At the back of a slope mower two upright posts hold the radiator between them. A piece is needed to tie their tops together.

Datum: the posts' front edges, and their top ends for height.

- The posts' inner faces are 496 mm apart; each post is 112 mm deep.
- A cross wall, 4.8 mm thick, stands between them 7 mm behind the datum. It ends under this piece and must be tied to it.
- The radiator's top lies 20 mm below the post tops. Its 34 mm filler neck stands on the centre line, 65 mm behind the datum, and its cap starts 13 mm above the post tops.
- The radiator is fitted and removed from the rear, neck in place, and moves a few millimetres on rubber.
- Side load: 33 kg of cooler at 5 g, in line with the neck.

Thirty a year, outdoors.

Because the radiator comes in from behind with its neck standing up, a closed hole can't work. The tie is a flat plate with a slot open to the rear.

The slot is 44 mm wide and its round end is centred on the neck, which leaves 5 mm all round for the rubber to move. The plate is 496 × 112 mm, laser-cut from 4.8 mm S355. It fits between the posts with its top flush, rests on the cross wall, is welded to all three, and stays 15 mm clear of the radiator. The cap stands free above it, where a hand can turn it.

The slot leaves a bridge 43 mm deep. The side load of 33 × 9.81 × 5 = 1.6 kN passes 43 mm behind the middle of that bridge. Direct stress is 8 MPa and bending adds 48 MPa, so the plate needs no fold or rib.

The model, in CadQuery:

```python
"""Cooler roof.

x runs to the rear: the posts' front edges lie at x = 838 and the radiator's neck at x = 903. The posts' top ends lie at z = 0.
"""

import cadquery as cq

T5 = 4.76
HULL_IN = 248
POST_X = (838, 950)
COOLER_BOLTS = [(903, z) for z in (602, 830, 1058)]  # only x is used here; these heights are the machine's, in which the post tops lie at 1145
ROOF_SLOT = 44


def make_cooler_roof():
    roof = (
        cq.Workplane("XY")
        .moveTo(POST_X[0], -HULL_IN)
        .lineTo(POST_X[1], -HULL_IN)
        .lineTo(POST_X[1], HULL_IN)
        .lineTo(POST_X[0], HULL_IN)
        .close()
        .extrude(-T5)
    )
    # the radiator's neck slides into it, and its cap stands free above
    slot = (
        cq.Workplane("XY")
        .center(POST_X[1], 0)
        .slot2D(2 * (POST_X[1] - COOLER_BOLTS[0][0]) + ROOF_SLOT, ROOF_SLOT)
        .extrude(-T5)
    )
    return roof.cut(slot)


result = make_cooler_roof()
```
